Between a robot's lift linkage and its turntable lies this frame, 1,000 a year, which carries 400 kg with its centre up to 50 mm off the middle. With the lift down, from the floor midway between the guide posts (x right, y forward, z up, mm), it meets: a slewing ring of 180 bore at z 255, on twelve M8 on a 204 circle; guide bushes 28 outside and 25 long at (±176,0), from z 182 up, with 30 mm stop washers above them; 16 mm pins at z 218, in lugs 16 thick, for links at (±158.8,±145) and push rods at (±70,-85); a turntable reducer hung at (-110,-136,243), pilot 40, four M5 on a 52 circle; an upward camera in the middle, on two M5 at (±36,0), with its lead through the frame; an M12 x 1 sensor at (0,70); a cable chain, hung by M5 screws through the frame at (-41,45) and (-55,45); and, on M5 threads, the skirt's brackets at (±50,-167), (±153,169) and (±167,169) and a harness clip's pillar at (-124,-24). The rods push up with up to 3.4 kN each, the links with up to 1.7 kN; a battery 284 wide, whose back stands at y 140, must rise 20 mm there, to z 257, then move 15 mm forward and lift out.

The faces lie at several heights, joined by ribs, so the frame is cast in A356 and milled where things fit. Sand moulds suit 1,000 a year.

An 8 mm plate carries the ring, with a low 3 mm spigot that centres it. Everything else hangs below, so the casting draws from its mould in one direction.

The load stands ahead of the push rods and bears on the front lugs. The front halves of the side rails are therefore 38 mm deep. Behind the posts they are only 18 mm, because the rods' pins must go in underneath.

A notch 290 mm wide from y 136 forward lets the battery out between the front lugs. The guide bosses reach down to z 182; above the bush they open to 32 mm, so the stop washers can enter. Each lug has an M6 thread from above to lock its pin.

The model, in FreeCAD:

```python
"""Lift frame."""

import math
import FreeCAD as App
import Part
from FreeCAD import Vector

pin_d = 16
bush_flange = 1
pin_play = 0.03
end_play = 0.2
lead_in = 0.5
block_t = 16
lock_z = 238
crank_y = -85
crank_x = 62
link_x = 168
pivot_y = 145
lug_z = 218
guide_z = 182
guide_l = 25
guide_bush_d = 28
guide_relief = 32
guide_boss = 37
frame_w, frame_l, frame_t, frame_z, frame_rib_z, ring_rib_z, lug_l, lug_tip, lug_cut_z, lug_cutter = 350, 356, 8, 255, 229, 233, 36, 202, 235, 16
front_rib_z, front_rib_y, rear_rib_y, rail_step_y = 209, 105, -48, 17
frame_notch_w = 290
frame_notch_y = 136
stay_at = (160, 169)
stay_screws = 14
sensor_d = 12
index_at = (0, 70)
module = 2.5
ring_teeth = 120
pinion_teeth = 20
pinion_angle = 231
ring_bore = 180
ring_inner_pcd = 204
ring_spigot = 3
turn_z = 243
turn_pilot = 40
turn_pcd = 52
turn_pad = 66
camera_screws = 72
camera_lead = 16
chain_x = -22
chain_holes = (19, 33)
lift_clip_at = (-124, -24)
rib_t = 6
draft = 1.5
root_r = 3
bulkhead_y = 45
gate_skim = 0.5
threads = {3: (0.5, 2.5, 3.4), 4: (0.7, 3.3, 4.5), 5: (0.8, 4.2, 5.5), 6: (1, 5, 6.6), 8: (1.25, 6.8, 9), 10: (1.5, 8.5, 11), 12: (1, 11, 12.5)}
sides = (-1, 1)


def tan(degrees):
    return math.tan(math.radians(degrees))


def polar(r, degrees):
    return r * math.cos(math.radians(degrees)), r * math.sin(math.radians(degrees))


def circle_of(pcd, count, start=0, at=(0, 0)):
    return [(at[0] + x, at[1] + y) for x, y in (polar(pcd / 2, start + 360 * k / count) for k in range(count))]


def grid(dx, dy, at=(0, 0)):
    """The corners of a rectangle, or a pair of points if one side is 0."""
    return [(at[0] + i * dx / 2, at[1] + j * dy / 2) for i in (sides if dx else (0,)) for j in (sides if dy else (0,))]


def both(points):
    return [(s * x, y) for s in sides for x, y in points]


spigot_z = frame_z + ring_spigot
inner_x = link_x - bush_flange - end_play
post_x = link_x + block_t / 2
pinion_at = polar(module * (ring_teeth + pinion_teeth) / 2, pinion_angle)
lugs = grid(2 * inner_x - block_t, 2 * pivot_y) + both([(crank_x + block_t / 2, crank_y)])
skirt_feet, stay_feet = grid(100, 0, (0, 11 - frame_l / 2)), both(grid(stay_screws, 0, stay_at))
frame_under = frame_z - frame_t
chain_y = bulkhead_y
chain_feet = [(chain_x - x, chain_y) for x in chain_holes]


def bore(d, z0, z1, at=((0, 0),)):
    return [Part.makeCylinder(d / 2, z1 - z0, Vector(x, y, z0)) for x, y in at]


def rounded(w, h, r, z, at=(0, 0)):
    """The outline of a rounded rectangle."""
    x, y = w / 2 - r, h / 2 - r
    arcs = []
    for k, (cx, cy) in enumerate([(x, y), (-x, y), (-x, -y), (x, -y)]):
        turns = [polar(r, 90 * k + a) for a in (0, 45, 90)]
        arcs.append([Vector(at[0] + cx + dx, at[1] + cy + dy, z) for dx, dy in turns])
    edges = []
    for arc, following in zip(arcs, arcs[1:] + arcs[:1]):
        edges += [Part.Arc(*arc).toShape(), Part.makeLine(arc[2], following[0])]
    return Part.Wire(edges)


def slot(length, d, z):
    """The outline of a slot along x, its length taken between the centres."""
    x, r = length / 2, d / 2
    return Part.Wire([
        Part.makeLine(Vector(-x, -r, z), Vector(x, -r, z)),
        Part.Arc(Vector(x, -r, z), Vector(x + r, 0, z), Vector(x, r, z)).toShape(),
        Part.makeLine(Vector(x, r, z), Vector(-x, r, z)),
        Part.Arc(Vector(-x, r, z), Vector(-x - r, 0, z), Vector(-x, -r, z)).toShape(),
    ])


def turned(points, at=((0, 0),)):
    """A profile of (radius, z) revolved at each place."""
    corners = [Vector(r, 0, z) for r, z in points]
    profile = Part.Face(Part.makePolygon(corners + corners[:1]))
    solid = profile.revolve(Vector(0, 0, 0), Vector(0, 0, 1), 360)
    return [solid.translated(Vector(x, y, 0)) for x, y in at]


def seat(d, z0, z1, at=((0, 0),), mouths=(1, 1), c=lead_in):
    """A reamed or bored hole with lead-in chamfers."""
    r = d / 2
    low = [(r + c, z0), (r, z0 + c)] if mouths[0] else [(r, z0)]
    high = [(r, z1 - c), (r + c, z1)] if mouths[1] else [(r, z1)]
    return turned([(0, z0), *low, *high, (0, z1)], at)


def drill_depth(size, depth):
    return depth + 2 * threads[size][0]


def tapped(size, top, depth, at=((0, 0),)):
    core, end = threads[size][1] / 2, top - drill_depth(size, depth)
    return turned([(0, top), (size / 2, top), (size / 2, top - depth), (core, top - depth), (core, end), (0, end - core * tan(20))], at)


def flank(top_w, high, whole):
    """The section of a cast rib, or half that of a boss: drafted, with a root radius that runs into the floor."""
    r = min(root_r if whole else root_r + 1, high - 0.5)
    root = top_w / 2 + (high - r) * tan(draft)
    chord = math.hypot(r, r + 0.4)
    sagitta = 1.4 * r - math.sqrt((1.4 * r) ** 2 - chord ** 2 / 4)
    foot, knee, top = Vector(root + r, 0, -0.4), Vector(root, 0, r), Vector(top_w / 2, 0, high)
    mid = Vector(root + r / 2 - sagitta * (r + 0.4) / chord, 0, (r - 0.4) / 2 - sagitta * r / chord)
    edges = [Part.Arc(foot, mid, knee).toShape(), Part.makeLine(knee, top)]
    if whole:
        foot2, mid2, knee2, top2 = [Vector(-p.x, 0, p.z) for p in (foot, mid, knee, top)]
        edges += [
            Part.makeLine(top, top2),
            Part.makeLine(top2, knee2),
            Part.Arc(knee2, mid2, foot2).toShape(),
            Part.makeLine(foot2, foot),
        ]
    else:
        edges += Part.makePolygon([top, Vector(0, 0, high), Vector(0, 0, -0.4), foot]).Edges
    return Part.Face(Part.Wire(edges))


def cast_bosses(floor, d, high, at):
    solid = flank(d, high, False).revolve(Vector(0, 0, 0), Vector(0, 0, 1), 360)
    return [solid.transformed((floor * App.Placement(Vector(x, y, 0), App.Rotation())).toMatrix()) for x, y in at]


def cast_rib(floor, t, high, a, b):
    solid = flank(t, high, True).extrude(Vector(0, math.dist(a, b), 0))
    turn = App.Rotation(Vector(0, 0, 1), math.degrees(math.atan2(a[0] - b[0], b[1] - a[1])))
    return solid.transformed((floor * App.Placement(Vector(a[0], a[1], 0), turn)).toMatrix())


def frame_casting():
    """A plate with its ribs, lugs and guide bosses underneath; the battery goes in and out through the notch between its front lugs."""
    under = frame_under
    floor = App.Placement(Vector(0, 0, under), App.Rotation(Vector(0, 1, 0), 180))
    rail, web = lugs[2][0], lugs[5][0]
    ribs = [((rail, -pivot_y), (rail, rail_step_y)), ((web, crank_y), (web, 74))]
    ribs = [((s * a[0], a[1]), (s * b[0], b[1])) for s in sides for a, b in ribs] + [both([(rail, rear_rib_y)])]
    # The load stands ahead of the rods and bears on the front lugs, so their ribs are deep; behind the posts the rods' pins go in under the rails
    front_ribs = [((s * rail, rail_step_y), (s * rail, pivot_y)) for s in sides] + [both([(rail, front_rib_y)])]
    features = [cast_rib(floor, rib_t, under - z - (a[1] == b[1]), a, b) for lines, z in ((ribs, frame_rib_z), (front_ribs, front_rib_z)) for a, b in lines]
    features += cast_bosses(floor, 14, under - ring_rib_z - 1, both([(web + 6, 56), (46, 101)]))
    for e, z in zip(sides, (frame_rib_z, front_rib_z)):
        features += cast_bosses(floor, 14, under - z + 1, both([(rail + 3, e * rail_step_y)]))
    features += cast_bosses(floor, guide_boss, under - guide_z, grid(2 * post_x, 0))
    features += cast_bosses(floor, turn_pad, under - turn_z, [(-pinion_at[0], pinion_at[1])])
    ring = ring_inner_pcd / 2

    # The plate's nominal outline lies 3 above its finished face
    levels = [(z, (frame_z + 3 - z) * tan(draft)) for z in (frame_z, under)]
    plate = Part.makeLoft([rounded(frame_w - 2 * i, frame_l - 2 * i, 12 - i, z) for z, i in levels], True, True)
    ears = Part.makeLoft([slot(2 * post_x, guide_boss + 12 - 2 * i, z) for z, i in levels], True, True)
    notch = Part.makeLoft([rounded(frame_notch_w + 2 * i, 100 + 2 * i, 6 + i, z, (0, frame_notch_y + 50)) for z, i in levels], True, True)
    casting = plate.fuse(ears).removeSplitter().cut(notch)

    rim = turned([(ring - 12, under), (ring - 9.5, under - 3), (ring - 8.5, ring_rib_z), (ring + 8.5, ring_rib_z), (ring + 9.5, under - 3), (ring + 12, under)])
    levels = [(z, (under - z) * tan(draft)) for z in (under, lug_tip)]
    blocks = [Part.makeLoft([rounded(block_t + 7 - 2 * i, lug_l + 3 - 2 * i, 4 - i, z, at) for z, i in levels], True, True) for at in lugs]
    for solids in (rim, features, blocks):
        casting = casting.multiFuse(solids).removeSplitter()
    return casting


def spigot(d, z0, z1):
    r = (d - pin_play) / 2
    return turned([(0, z0), (r, z0), (r, z1 - lead_in), (r - lead_in, z1), (0, z1)])[0]


part = frame_casting()
part = part.cut(Part.makeBox(frame_w + 20, 10, 30, Vector(-frame_w / 2 - 10, gate_skim - frame_l / 2 - 10, frame_under - 10)))
part = part.fuse(spigot(ring_bore, frame_z, spigot_z)).removeSplitter()  # centres the slewing ring

cutter = Part.Face(slot(lug_l + 4, lug_cutter, lug_cut_z)).extrude(Vector(0, 0, -40))
cutter.rotate(Vector(0, 0, 0), Vector(0, 0, 1), 90)
part = part.cut([cutter.translated(Vector(x, y, 0)) for at in lugs for x, y in grid(block_t + lug_cutter, 0, at)])

along_x = App.Rotation(Vector(1, 1, 1), 120)
for x, y in lugs:
    pin = seat(pin_d, x - block_t / 2, x + block_t / 2, mouths=(x < 0, x > 0))[0]
    part = part.cut(pin.transformed(App.Placement(Vector(0, y, lug_z), along_x).toMatrix()))
part = part.cut(bore(6, lug_z, lock_z, lugs))
part = part.cut(bore(threads[8][2], lock_z, frame_z, lugs))
part = part.cut(seat(guide_bush_d, guide_z, frame_z, grid(2 * post_x, 0), mouths=(1, 0)))
part = part.cut(bore(guide_relief, guide_z + guide_l, frame_z, grid(2 * post_x, 0)))
part = part.cut(tapped(8, frame_z, 15, circle_of(ring_inner_pcd, 12)))
part = part.cut(seat(turn_pilot, turn_z, frame_z, [pinion_at], mouths=(1, 0)))
part = part.cut(bore(threads[5][2], turn_z, frame_z, circle_of(turn_pcd, 4, 45, pinion_at)))
part = part.cut(bore(5, frame_under, spigot_z, skirt_feet + stay_feet + [lift_clip_at] + grid(camera_screws, 0)))
part = part.cut(bore(threads[5][2], frame_under, spigot_z, chain_feet))
part = part.cut(bore(sensor_d, frame_under, spigot_z, [index_at]))
part = part.cut(bore(camera_lead, frame_under, spigot_z))

result = part
Part.show(result)
```
